Design the shelf that carries sample boxes in a freezer rack and ties its two end walls together. Work from the rack's front plane and mid-length.

The walls are 0.61 mm stainless with inner faces 136.78 mm apart. Each has a slot 3 mm long and 0.61 mm high, centred 4 mm behind the front plane. Each also has a rear flap, 138.93 to 139.54 mm deep, with a 0.61 mm slot at the same level, open toward the middle and ending 63 mm from mid-length.

Shelves repeat every 56.13 mm, and the opening between them must stay 54 mm high. A 133 mm square box has to pass between whatever hangs at the sides. Load is 5 N spread over the shelf, with under 1 mm of sag; the end wall may also be pulled outward with 100 N. Gloves touch the front edge. Conditions run from -90 °C to a 121 °C autoclave. Quantity: 4,000 a year, on a brake that folds no tighter than one thickness inside.

Sag sets the thickness. A plain strip of 0.46 mm 304, 130 mm wide on a 136 mm span, drops about 0.8 mm under 5 N.

The part is a laser blank with two flanges and a front hem folded on the brake. The flanges turn down 13 mm, lie flat on the walls for spot welding and leave 135.9 mm between them for the box. The hem folds under as a teardrop 1.84 mm high, which keeps the opening at 54.29 mm and puts the cut edge out of reach. It stops 0.3 mm short of each wall.

Two 2.5 mm tabs enter the front slots and end flush with the walls' outer faces. A tongue 125 mm wide enters the rear slots with 0.5 mm free at each end. They hold the shelf at its level until it is welded. A small notch ahead of each flange separates its bend from the tab.

The part in build123d (millimetres):

```python
"""Shelf. Deck on z = 0, two weld flanges turned down, the front edge hemmed under, two tabs and a tongue.

The rack's front plane is y = -70, its mid-length x = 0.
"""

from math import cos, radians, sin
from build123d import *

LENGTH = 138  # over the outer faces of the end walls
DEPTH = 140
SHEET = 0.46  # shelf, 26 gauge
WALL_SHEET = 0.61  # end walls, 24 gauge
BEND_R = 1
CORNER_R = 1
REAR_FLAP = 13
FLANGE = 13  # shelf flanges
SHELF_NOTCH = 2  # relief in front of a flange
SHELF_GAP = 0.3  # from the hem of a shelf to each wall
RAMP = 15
HEM_GAP = 0.05  # springback at the cut edge
SLOPE = radians(RAMP)
FRONT, REAR = -DEPTH / 2, DEPTH / 2
FLAP_FRONT, FLAP_BACK = FRONT + 7.5, REAR - 2.5  # the flanges end clear of the hem and of the walls' rear bends
SHELF_L = LENGTH - 2 * WALL_SHEET
TAB_W = 2.5
TAB_Y = FRONT + 4
TONGUE_SLOT = 7
TONGUE_L = LENGTH - 2 * (REAR_FLAP - TONGUE_SLOT) - 1
HANGING = (Align.CENTER, Align.MAX)


def teardrop(t, way):
    """A hem turned inward (1) or outward (-1): the y where it begins, and its folds (angle, leg after it)."""
    ramp = (t + t * cos(SLOPE) - HEM_GAP) / sin(SLOPE)
    return FRONT + 2 * t, [(way * 180, t), (way * RAMP, ramp)]


DECK_HEM = teardrop(SHEET, 1)


def channel(length, leg, t):
    """A web under z = 0 with both ends bent down."""
    with BuildPart() as part:
        with BuildSketch(Plane.XZ.offset(-FLAP_BACK)) as section:
            Rectangle(length, leg, align=HANGING)
            with Locations((0, -t)):
                Rectangle(length - 2 * t, leg, align=HANGING, mode=Mode.SUBTRACT)
            fillet(section.vertices().group_by(Axis.Y)[-2], BEND_R)
            fillet(section.vertices().group_by(Axis.Y)[-1], BEND_R + t)
        extrude(amount=FLAP_BACK - FLAP_FRONT)
        fillet(part.edges().filter_by(Axis.X).group_by(Axis.Z)[0], CORNER_R)
    return part.part


def hem(length, t, start, folds):
    """The folded front edge of a web under z = 0; a positive angle turns down."""
    with BuildPart() as part:
        with BuildLine(Plane.YZ):
            straight = Line((FLAP_FRONT, -t / 2), (start, -t / 2))
            for angle, leg in folds:
                bend = JernArc(straight @ 1, straight % 1, 1.5 * t, angle)
                straight = Line(bend @ 1, bend @ 1 + (bend % 1) * leg)
        with BuildSketch(Plane.XZ.offset(-FLAP_FRONT)):
            Rectangle(length, t, align=HANGING)
        sweep()
    return part.part


with BuildPart() as shelf:
    add(channel(SHELF_L, FLANGE, SHEET))
    add(hem(SHELF_L - 2 * SHELF_GAP, SHEET, *DECK_HEM))
    with BuildSketch():
        with Locations((0, TAB_Y)):
            Rectangle(LENGTH, TAB_W)
        with Locations((0, REAR - SHEET)):
            Rectangle(TONGUE_L, REAR - SHEET - FLAP_BACK, align=HANGING)
    extrude(amount=-SHEET)
    with BuildSketch():
        with Locations([(end * SHELF_L / 2, FLAP_FRONT) for end in (-1, 1)]):
            Rectangle(2 * SHELF_NOTCH, FLAP_FRONT - TAB_Y - TAB_W / 2, align=HANGING)
    extrude(amount=-SHEET, mode=Mode.SUBTRACT)

result = shelf.part
```
